- Purpose: joins two swivel casters to the frame of a welding cart.
- Datum: the point midway between the casters; x runs along the cart toward its rear, y across.
- Frame: two 40 mm square steel tubes along x, centred at y = ±140 mm. Only their undersides are free.
- Casters: swivel axes at y = ±204 mm; plates with four 9 mm holes, 80 mm apart in x and 60 mm in y. The wheel touches the floor 36 mm off its swivel axis, in any direction.
- Load: 1,500 N per caster.
- Tools must still reach, from below, M6 nuts at x = −16, y = ±81 mm and x = 10, y = ±107 mm, and M8 screws at x = −54, y = ±36 mm.
- Side walls stand at y = ±247 mm.
- There is no access from above. 300 a year.

One plate across both tubes keeps the two casters level with each other, which separate plates welded one by one might not. It is 110 x 490 mm, laser-cut from S235.

The casters hang outside the tubes. With a wheel swung outward, the load acts 80 mm from the tube's face: 1,500 x 80 / (110 x 8² / 6) = 102 MPa. So 8 mm is thick enough, and it also gives an M8 screw a full diameter of thread. That matters because no nut can be held from above. The eight threads are drilled and tapped in a jig.

Four 18 mm holes let a socket through to the rack's nuts, and two round notches in one long edge clear the M8 screws. A 90 x 50 mm slot opens the middle. The plate is coated with the chassis, its threads masked.

CAD program (FreeCAD, mm):

```python
"""Caster pad."""

import FreeCAD as App
import Part
from FreeCAD import Vector
from math import cos, radians, sin

CASTER_AT = (618, 204)
CASTER_HOLES, CASTER_PAD = (80, 60), (110, 490, 8)
CABINET_X = (-585, 580)
SKIN_T = 1.2
FRAME_TUBE = 30
REAR_POST_Y = 36
RACK_BACK_X = 603
RACK_BACK_Y = (22, 54)
RACK_SIDE_Y = 119
RACK_ANGLE = 45
RACK_FOOT = 30
RACK_FOOT_AT = (0.2, 0.6)  # bolts, as parts of the web's width


def polar(radius, angle):
    return radius * cos(radians(angle)), radius * sin(radians(angle))


REAR_POST_X = CABINET_X[1] - SKIN_T - FRAME_TUBE / 2
POSTS = [(REAR_POST_X, s * REAR_POST_Y) for s in (-1, 1)]
RACK_WEB = (RACK_SIDE_Y - RACK_BACK_Y[1]) / sin(radians(RACK_ANGLE))


def rack_foot_spots():
    spots = []
    for s in (-1, 1):
        for f in RACK_FOOT_AT:
            along = polar(RACK_WEB * f, RACK_ANGLE)
            out = polar(RACK_FOOT - 10, RACK_ANGLE + 90)
            spots.append((RACK_BACK_X + along[0] + out[0], s * (RACK_BACK_Y[1] + along[1] + out[1])))
    return spots


def hole(x, y, d):
    return Part.makeCylinder(d / 2, CASTER_PAD[2] + 2, Vector(x, y, -1))


def slot(start, end, radius):
    """A slot through the pad, between the centres of its round ends."""
    along = (end - start).normalize() * radius
    side = Vector(-along.y, along.x, 0)
    outline = Part.Wire([
        Part.LineSegment(start - side, end - side).toShape(),
        Part.Arc(end - side, end + along, end + side).toShape(),
        Part.LineSegment(end + side, start + side).toShape(),
        Part.Arc(start + side, start - along, start - side).toShape(),
    ])
    return Part.Face(outline).extrude(Vector(0, 0, CASTER_PAD[2] + 2))


def caster_pad_holes():
    """Through holes tapped M8, at their full thread diameter."""
    return [hole(a * CASTER_HOLES[0] / 2, b * CASTER_HOLES[1] / 2 + s * CASTER_AT[1], 8) for a in (-1, 1) for b in (-1, 1) for s in (-1, 1)]


def caster_pad_blank():
    length, width, height = CASTER_PAD
    blank = Part.makeBox(length, width, height, Vector(-length / 2, -width / 2, 0))
    corners = [e for e in blank.Edges if e.BoundBox.ZLength > height / 2]
    blank = blank.makeFillet(8, corners)
    cutters = [slot(Vector(0, -20, -1), Vector(0, 20, -1), 25)]
    for x, y in rack_foot_spots():  # a socket reaches the rack's nuts
        cutters.append(hole(x - CASTER_AT[0], y, 18))
    for x, y in POSTS:  # room for the rear posts' screws
        x -= CASTER_AT[0]
        cutters.append(slot(Vector(x - 20, y, -1), Vector(x, y, -1), 10))
    return blank.cut(cutters)


pad = caster_pad_blank().cut(caster_pad_holes())

result = pad
Part.show(result)
```
